This shaft brings the drive of a camera lift out of a gas-filled housing into the wet, where it turns a lead screw. Along the axis from the housing's outer face, inward negative, it meets a 14 mm wide pulley with an 8 mm D-bore, 7 mm over the flat, at −30.5 to −16.5; a 10 × 19 × 5 ball bearing at −13 to −8; and a 12 × 22 × 7 twin-lip seal at −7 to 0. The screw's plain 12 mm end begins at +7 and runs to +34. The belt pulls sideways with 260 N, torque reaches 3 N m, and the screw's thrust is taken at its other end. The shaft goes in from outside, where 11.9 mm is free round the axis, as far as a cable plug that stands beside it. One per lift, 100 a year.

Entry from outside means that every diameter must shrink inward: 17 mm at the coupling, 12 at the seal, 10 at the bearing and 8 at the pulley. The shaft is turned from stainless 303, since one end lives in sewage. The seal track is ground, and a short cone leads the lips onto it.

The coupling is a 12 mm socket, 18 mm deep, with 2.5 mm walls. A 3 mm cross pin locks the screw in it. At 3 N m each side of the pin carries 3 / 0.012 = 250 N, or 35 MPa.

The pulley sits on a flat 7 mm across. Its belt pulls 7 mm outside the step to the bearing seat, which makes 1.8 N m and about 40 MPa in the 8 mm end.

The part in build123d (millimetres):

```python
"""Pulley shaft. z runs outward along its axis; the housing's outer face lies at z = 18."""

from build123d import *

X, Y, Z = Vector(1, 0, 0), Vector(0, 1, 0), Vector(0, 0, 1)
ON_BASE = (Align.CENTER, Align.CENTER, Align.MIN)
NOSE_REAR = 18
COUPLING_Y = 34
COUPLING_END = 42
PULLEY_Y = -12.5
PULLEY_W = 14


def at(point, way=Z, spin=0):
    """A place whose z points along way."""
    way = Vector(way).normalized()
    across = Y * way.X if abs(way.X) > 0.99 else X - way * way.X
    return Plane(point, x_dir=across, z_dir=way).location * Rot(0, 0, spin)


def outline(points, plane=Plane.XY):
    with BuildSketch(plane) as sketch:
        with BuildLine():
            Polyline(*points, close=True)
        make_face()
    return sketch.sketch


def turned(*points, mode=Mode.ADD):
    """Revolves a half section of (radius, z)."""
    revolve(outline(points, Plane.XZ), Axis.Z, mode=mode)


def holes(points, way, d, depth, lead=0):
    """Holes from points along way; lead is the chamfer at the mouth."""
    with Locations(*[at(p, way) for p in points]):
        Cylinder(d / 2, depth, align=ON_BASE, mode=Mode.SUBTRACT)
        if lead:
            Cone(d / 2 + lead, d / 2, lead, align=ON_BASE, mode=Mode.SUBTRACT)


def shaft_flat(z0, z1):
    with Locations((3, 0, z0)):
        Box(3, 10, z1 - z0, align=(Align.MIN, Align.CENTER, Align.MIN), mode=Mode.SUBTRACT)


seat, track, head = PULLEY_Y + PULLEY_W, NOSE_REAR - 7.5, NOSE_REAR + 1.5
with BuildPart() as shaft:
    turned((0, PULLEY_Y), (3.2, PULLEY_Y), (4, PULLEY_Y + 1), (4, seat), (4.6, seat), (4.995, seat + 0.7), (4.995, track), (5.5, track), (6, track + 1.4), (6, head), (8.5, head),
           (8.5, COUPLING_END), (6.8, COUPLING_END), (6, COUPLING_END - 0.8), (6, COUPLING_END - 18), (0, COUPLING_END - 18))
    shaft_flat(PULLEY_Y, seat)
    holes([(-9, 0, COUPLING_Y)], X, 3, 18)

result = shaft.part
```
